A suction cleaner for vinyl-lined pools needs a skirt that spreads its suction over the floor and lets it climb rounded coves.

Requirements, with heights from the floor:
- It turns freely on a neck 94 mm across, between a pad at 14.6 mm and a flange at 19 mm. The flange reaches 69 mm radius at its lugs.
- It goes on over barbs 96.4 mm across.
- 50 to 80 L/min flows under it to the centre at 15 to 30 kPa of suction. It must never seal to the floor.
- It cleans a path at least 300 mm wide, and the carton is 450 mm wide.
- It rides over drain covers and seams without catching.
- It bears chlorine and sun, and doesn't mark vinyl.
- 20,000 a year.

Sealed at 15 kPa, a disc of this size would grip with over 1,000 N, so the water's way is settled first. Thirty skids touch the floor at 171 mm radius and hold the rim 1.5 mm up, which leaves about 1,600 mm² all round.

The body is a shallow cone of TPU, 85 Shore A, 2.4 mm thick and thinning to 2 mm at the rim. It is soft enough to follow a cove. The TPU must be a polyether grade, stabilised against sunlight, as a polyester one breaks down in water. Thirty hollow pleats, open at the rim, let the edge bend and add to the water's way. Between them thirty solid fins overhang the rim by about 18 mm, with their tips 7 mm up, so they ride onto what stands proud. Over the tips it measures 382 mm.

The hub is 3.7 mm thick in a 4.4 mm gap, with a 94.6 mm hole, so it turns loosely yet stretches over the barbs. All ribs are radial with leaning sides and draw straight from a two-part injection mould.

The part in CadQuery (millimetres):

```python
"""Disc. A soft cone that clings to the floor; the pleats let it bend up a cove, and the fins lift it over what stands proud.

The skids keep the water's way open, so that it can't be sucked flat."""

import math
import cadquery as cq

LEAD_IN = 0.5
DISC_BEAD_R, DISC_SMOOTH_R, DISC_SMOOTH_Z, DISC_RIM_R, DISC_TIP_R = 73, 114, 15, 173, 191
DISC_HOLE_R, DISC_HUB_Z, DISC_HUB_T, DISC_T, DISC_RIM_T = 47.3, 14.8, 3.7, 2.4, 2
DISC_BEAD_W, DISC_BEAD_H = 5, 1.2
FINS = 30
DISC_RIM_Z = 1.5  # the skids hold the rim so far off the floor
FIN = [(DISC_SMOOTH_R - 2, 14, 16, 1.4, 0.9), (DISC_RIM_R, 2.5, 12, 2, 0.9), (DISC_TIP_R, 7, 9.5, 1.2, 0.9)]
PLEAT = [(DISC_SMOOTH_R - 2, 14, 16, 1.6, 0.9), (DISC_RIM_R, 2.5, 11.5, 4.8, 1.5)]
PLEAT_HOLLOW = [(DISC_SMOOTH_R + 8, 9.5, 11.2, 1, 0.4), (DISC_RIM_R + 1, 0.5, 9, 3.2, 0.5)]
SKID = [(85, 15.6, 14.5, 0.8, 0.6), (DISC_SMOOTH_R, 13.6, 2, 0.9, 0.6), (DISC_RIM_R - 2, 3.2, 0, 1, 0.6), (DISC_RIM_R + 5, 5.4, 4.2, 0.9, 0.6)]  # under each fin
FLANGE_R = 63


def rib(rows):
    """A radial rib of the disc, with leaning sides and a round crest."""
    sections = []
    for r, root, top, half, crest in rows:
        neck = top - math.copysign(0.8 * crest, top - root)
        section = (
            cq.Workplane("YZ", origin=(r, 0, 0))
            .moveTo(-crest, neck)
            .lineTo(-half, root)
            .lineTo(half, root)
            .lineTo(crest, neck)
            .threePointArc((0, top), (-crest, neck))
            .wire()
        )
        sections.append(section.val())
    return cq.Solid.makeLoft(sections, True)


hub_top, bead_in, bead_out = DISC_HUB_Z + DISC_HUB_T, DISC_BEAD_R - DISC_BEAD_W / 2, DISC_BEAD_R + DISC_BEAD_W / 2
bead_z, rim_r = hub_top - DISC_BEAD_H - 0.1, DISC_RIM_R - 0.5
fin, skid, pleat, hollow = rib(FIN), rib(SKID), rib(PLEAT), rib(PLEAT_HOLLOW)

between = cq.Workplane("XY").polarArray(0, 180 / FINS, 360, FINS)
around = cq.Workplane("XY").polarArray(0, 0, 360, FINS)

result = (
    cq.Workplane("XZ")
    .moveTo(bead_in, bead_z)
    .lineTo(FLANGE_R - 2, hub_top)
    .lineTo(DISC_HOLE_R + LEAD_IN, hub_top)
    .lineTo(DISC_HOLE_R, hub_top - LEAD_IN)
    .lineTo(DISC_HOLE_R, DISC_HUB_Z)
    .lineTo(bead_out, DISC_HUB_Z)
    .lineTo(DISC_SMOOTH_R, DISC_SMOOTH_Z - DISC_T)
    .lineTo(rim_r, DISC_RIM_Z)
    .lineTo(rim_r, DISC_RIM_Z + DISC_RIM_T)
    .lineTo(DISC_SMOOTH_R, DISC_SMOOTH_Z)
    .lineTo(bead_out, bead_z)
    .threePointArc((DISC_BEAD_R, bead_z + DISC_BEAD_H), (bead_in, bead_z))
    .wire()
    .revolve(360, (0, 0, 0), (0, 1, 0))
    .union(between.eachpoint(lambda loc: fin.moved(loc)))
    .union(between.eachpoint(lambda loc: skid.moved(loc)))
    .union(around.eachpoint(lambda loc: pleat.moved(loc)))
    .cut(around.eachpoint(lambda loc: hollow.moved(loc)))
)
```
